At the tail of a racing quadcopter, one piece has to hold the video antenna and a capacitor. Both are fitted by hand, without tools. Datum: midway between the two rear posts, on the lower plate; y forward, z up.

- Posts: 4.6 mm diameter at x = ±10.8. The upper plate lies on them at z = 20 to 22, with ears of 3 mm radius round the posts and a notch between. A button-head screw holds it to each post from above; the heads are 5.7 mm wide and reach up to z = 23.7. The holder goes on before that plate.
- Capacitor: 10 to 10.5 mm diameter, 16 mm long, lying along y at z = 6.5, from y = -9.7 to 6.3, with its legs forward. It goes in from behind.
- Antenna: a round cap 14.4 mm wide and 4.6 mm thick with a 0.6 mm bevel. Its base is centred at y = -6.8, z = 23.5, and it faces up and back at 45 degrees. Its cable leaves from the base.
- A crash presses down on the antenna's surround with 25 N.
- Printed sizes may stray by 0.3 mm.
- 200 needed yearly.

Gripping without tools needs spring. Nylon hardly stretches, so thin walls bend and narrow ribs do the pressing. Powder printing makes the slits and the slanting ring in one piece, without supports.

- **Antenna:** a closed ring with a 1.2 mm wall. Two opposite ribs stand 14.3 mm apart and push it slightly oval. A 0.3 mm barb on each snaps over the cap's bevel. The cap sits on the ends of two struts, with its cable between them.
- **Capacitor:** a tube open below, so that its halves are jaws. Two lower ribs press the can against a third above it.
- **Posts:** sleeves with three ribs each. A 0.6 mm slit frees one wall as a spring.

The sleeves reach up to the upper plate, which keeps the holder from climbing off. The struts are cut away round that plate's ears.

A print 0.3 mm large loses the ribs' grip on antenna and posts; the barbs still hold the antenna. On the posts it is then 0.1 mm slack: it can drop some 0.7 mm, until the tube stands on the lower plate, and rattle on the capacitor's legs. The ribs alone thus fall short of the stray allowed, so a sleeve that is loose is fixed to its post with a drop of epoxy at its lower end, before the upper plate goes on. The holder is held flush with the posts' tops until it sets; afterwards it comes off only together with the posts it is glued to. The 25 N knock is to be tested.

The model, in FreeCAD:

```python
"""Antenna holder.

The origin is the frame's centre, under its lowest plate: the brief's datum lies at (0, -28, 11).
"""

import math
import FreeCAD as App
import Part
from FreeCAD import Vector

BOTTOM_T = 2
ARM_T = 6
MIDDLE_T = 3
STANDOFF_L = 20
TOP_T = 2
Z_ARM = BOTTOM_T
Z_MIDDLE = Z_ARM + ARM_T
Z_DECK = Z_MIDDLE + MIDDLE_T
Z_TOP = Z_DECK + STANDOFF_L
POST_X = 10.8
POST_REAR = -28
LEAD_IN = 0.3
STANDOFF_D = 4.6
PRINT_PLAY = 0.3  # what a printed size may stray: the plates clamp on the standoffs, never on the sleeves
SLEEVE_Z = (Z_DECK + PRINT_PLAY, Z_TOP - PRINT_PLAY)
SLEEVE_R = 3.4
SLEEVE_BORE = STANDOFF_D + 0.4
HOLDER_LOW = 17.7
RING_AT = (-38.3, 38)  # y, z of the ring's face
RING_LEAN = 45
RING_D = 17.6
RING_L = 6
RING_SEAT = 5  # from its face down to the struts' ends, on which the antenna sits
ANTENNA_D = 14.4
ANTENNA_L = 4.6
ANTENNA_BEVEL = 0.6
RING_BITE = 0.05
RING_BARB = 0.3  # at the mouth of each rib: it snaps over the cap's bevel and keeps the antenna on its seat
RING_GRIP = (15.2, RING_BITE, 2.4, RING_SEAT - ANTENNA_L + ANTENNA_BEVEL - RING_BITE - RING_BARB, 3.2)  # the antenna pushes the closed ring oval on two ribs
SLEEVE_GRIP = (SLEEVE_BORE, 0.1, 1, 3, 12)  # a jaw gives way by 0.24 and presses each standoff on two ribs, with 12 N; a sleeve printed too wide for that is fixed with epoxy
SLEEVE_RIBS = (0, 135, 225)  # from the front; the first is the jaw's
SLIT = (0.6, 35)  # width of the slit that frees that jaw, and its angle from the front towards the web
STRUT_LOW = (10.2, -28, 25.6, 5, 7.4)  # x, y, z, width, depth
STRUT_HIGH = (6.6, 22, 3.2, 8.4)  # radius and angle on the ring's underside, width, depth
CAP_D = 10  # standard radial can, 10 to 10.5 over its sleeve
CAP_Z = 17.5
TUBE_Y = (-31.6, -24)
TUBE_D = 13
TUBE_GRIP = (10.7, 0.35, 1.4, 2.5, 6.6)  # two jaws press the can on a rib above it, with 5 N each
TUBE_JAWS = (6, 44, 0.6, 2.6)  # opening below, angle of their ribs from below, gap to the web, and height of their roots over the axis
WEB_T = 4.6
WEB_TOP = 23.5
X_AXIS, Y_AXIS, Z_AXIS = Vector(1, 0, 0), Vector(0, 1, 0), Vector(0, 0, 1)
RING_PLANE = App.Placement(Vector(0, *RING_AT), App.Rotation(X_AXIS, RING_LEAN) * App.Rotation(Z_AXIS, 180))
REAR_POSTS = [(POST_X, POST_REAR), (-POST_X, POST_REAR)]


def both_sides(half):
    """An outline's right half, from rear to front, followed by its mirror image."""
    return half + [(-x, *rest) for x, *rest in half[::-1] if x]


def band(circles):
    """The wire of a band pulled anticlockwise round circles (x, y, radius): arcs joined by tangents."""
    leaves = []
    for (x0, y0, r0), (x1, y1, r1) in zip(circles, circles[1:] + circles[:1]):
        leaves.append(math.atan2(y1 - y0, x1 - x0) - math.acos((r0 - r1) / math.hypot(x1 - x0, y1 - y0)))
    rim = lambda c, angle: Vector(c[0] + c[2] * math.cos(angle), c[1] + c[2] * math.sin(angle), 0)
    edges = []
    for k, circle in enumerate(circles):
        way = math.copysign(1, circle[2])
        sweep = way * ((way * (leaves[k] - leaves[k - 1])) % math.tau)
        edges.append(Part.Arc(*(rim(circle, leaves[k - 1] + sweep * t) for t in (0, 0.5, 1))).toShape())
        edges.append(Part.LineSegment(rim(circle, leaves[k]), rim(circles[(k + 1) % len(circles)], leaves[k])).toShape())
    return Part.Wire(edges)


def rounded_rectangle(width, depth, radius):
    x, y = width / 2 - radius, depth / 2 - radius
    return band([(x, -y, radius), (x, y, radius), (-x, y, radius), (-x, -y, radius)])


def holder_strut(hand):
    x, y, z, width, depth = STRUT_LOW
    radius, angle, high_width, high_depth = STRUT_HIGH
    low_end = App.Placement(Vector(hand * x, y, z), RING_PLANE.Rotation)
    high_end = (
        RING_PLANE
        * App.Placement(Vector(0, 0, -RING_SEAT), App.Rotation(Z_AXIS, -hand * angle))
        * App.Placement(Vector(-hand * radius, 0, 0), App.Rotation())
    )
    low = rounded_rectangle(width, depth, 1.4).transformed(low_end.toMatrix())
    high = rounded_rectangle(high_width, high_depth, 1.4).transformed(high_end.toMatrix())
    strut = Part.makeLoft([low, high], True, False)
    # room for the top plate's fork
    fork = band(both_sides([(0, -22, -1.2), (POST_X, POST_REAR, SLEEVE_R + 0.1), (POST_X, 0, SLEEVE_R)]))
    room = Part.Face(fork).extrude(Vector(0, 0, 3 * TOP_T))
    return strut.cut(room.translated(Vector(0, 0, SLEEVE_Z[1])))


def grip_rib(mouth, angle, grip, held, presses=True, barb=0):
    """A rib with a lead-in, at this angle in the bore that runs along the z of mouth. It stands into the diameter held, or only touches it.

    A barb carries the lead-in so much further, and falls back to the rib at 45 degrees.
    """
    bore, bite, width, lead, length = grip
    tip, root = held / 2 - bite * presses, bore / 2 + 0.2
    nose = [(tip, lead + barb), (tip - barb, lead)] if barb else [(tip, lead)]
    outline = [(root, 0), (root, length), (tip, length), *nose, (held / 2 + 0.15, 0), (root, 0)]
    profile = Part.Face(Part.makePolygon([Vector(r, -width / 2, z) for r, z in outline]))
    rib = profile.extrude(Vector(0, width, 0))
    return rib.transformed((mouth * App.Placement(Vector(), App.Rotation(Z_AXIS, angle))).toMatrix())


tube, tube_l = Vector(0, TUBE_Y[0], CAP_Z), TUBE_Y[1] - TUBE_Y[0]
tube_mouth = App.Placement(tube + Vector(0, 0.5, 0), App.Rotation(Z_AXIS, X_AXIS, Y_AXIS, "ZXY"))
ring_mouth = RING_PLANE * App.Placement(Vector(), App.Rotation(X_AXIS, 180))
opening, jaw_angle, gap, jaw_root = TUBE_JAWS

# Sleeves up to the top plate, and the web between them
sleeves = [Part.makeCylinder(SLEEVE_R, Z_TOP - HOLDER_LOW, Vector(x, y, HOLDER_LOW)) for x, y in REAR_POSTS]
web = Part.makeBox(2 * POST_X, WEB_T, WEB_TOP - HOLDER_LOW, Vector(-POST_X, POST_REAR - WEB_T / 2, HOLDER_LOW))
holder = web.multiFuse(sleeves).removeSplitter()

# Capacitor's tube: free of the web at its sides and open below, so that its halves are jaws
clearance = Part.makeCylinder(TUBE_D / 2 + gap, tube_l, tube, Y_AXIS).common(
    Part.makeBox(2 * TUBE_D, tube_l, TUBE_D + jaw_root, tube - Vector(TUBE_D, 0, TUBE_D))
)
holder = holder.cut(clearance)
holder = holder.fuse(Part.makeCylinder(TUBE_D / 2, tube_l, tube, Y_AXIS)).removeSplitter()
holder = holder.cut(Part.makeCylinder(TUBE_GRIP[0] / 2, tube_l, tube, Y_AXIS))
holder = holder.cut(Part.makeCone(TUBE_GRIP[0] / 2 + LEAD_IN, TUBE_GRIP[0] / 2, LEAD_IN, tube, Y_AXIS))
holder = holder.cut(Part.makeBox(opening, tube_l, TUBE_D, tube - Vector(opening / 2, 0, TUBE_D)))
tube_ribs = [grip_rib(tube_mouth, 0, TUBE_GRIP, CAP_D, presses=False)]
for hand in (1, -1):
    tube_ribs.append(grip_rib(tube_mouth, 180 + hand * jaw_angle, TUBE_GRIP, CAP_D))
holder = holder.multiFuse(tube_ribs).removeSplitter()

# Closed ring on two struts, whose ends are the antenna's seat
ring = Part.makeCylinder(RING_D / 2, RING_L, Vector(0, 0, -RING_L))
ring = ring.makeFillet(0.4, [e for e in ring.Edges if isinstance(e.Curve, Part.Circle)])
ring = ring.cut(Part.makeCylinder(RING_GRIP[0] / 2, RING_L + 2, Vector(0, 0, -RING_L - 1)))
holder = holder.fuse(ring.transformed(RING_PLANE.toMatrix()))
for hand in (1, -1):
    holder = holder.fuse(holder_strut(hand))
    holder = holder.fuse(grip_rib(ring_mouth, hand * 90, RING_GRIP, ANTENNA_D, barb=RING_BARB))
holder = holder.removeSplitter()

# Bores for the standoffs
for hand in (1, -1):
    mouth, forward = Vector(hand * POST_X, POST_REAR, HOLDER_LOW), 90
    holder = holder.cut(Part.makeCylinder(SLEEVE_BORE / 2, STANDOFF_L, mouth))
    holder = holder.cut(Part.makeCone(SLEEVE_BORE / 2 + LEAD_IN, SLEEVE_BORE / 2, LEAD_IN, mouth))
    slit = Part.makeBox(2 * SLEEVE_R, SLIT[0], STANDOFF_L, Vector(0, -SLIT[0] / 2, 0))
    slit_at = App.Placement(mouth, App.Rotation(Z_AXIS, forward + hand * SLIT[1]))
    holder = holder.cut(slit.transformed(slit_at.toMatrix()))
    rib_mouth = App.Placement(mouth + Vector(0, 0, 0.5), App.Rotation())
    holder = holder.multiFuse([grip_rib(rib_mouth, forward + angle, SLEEVE_GRIP, STANDOFF_D) for angle in SLEEVE_RIBS])

result = holder.removeSplitter()
Part.show(result)
```
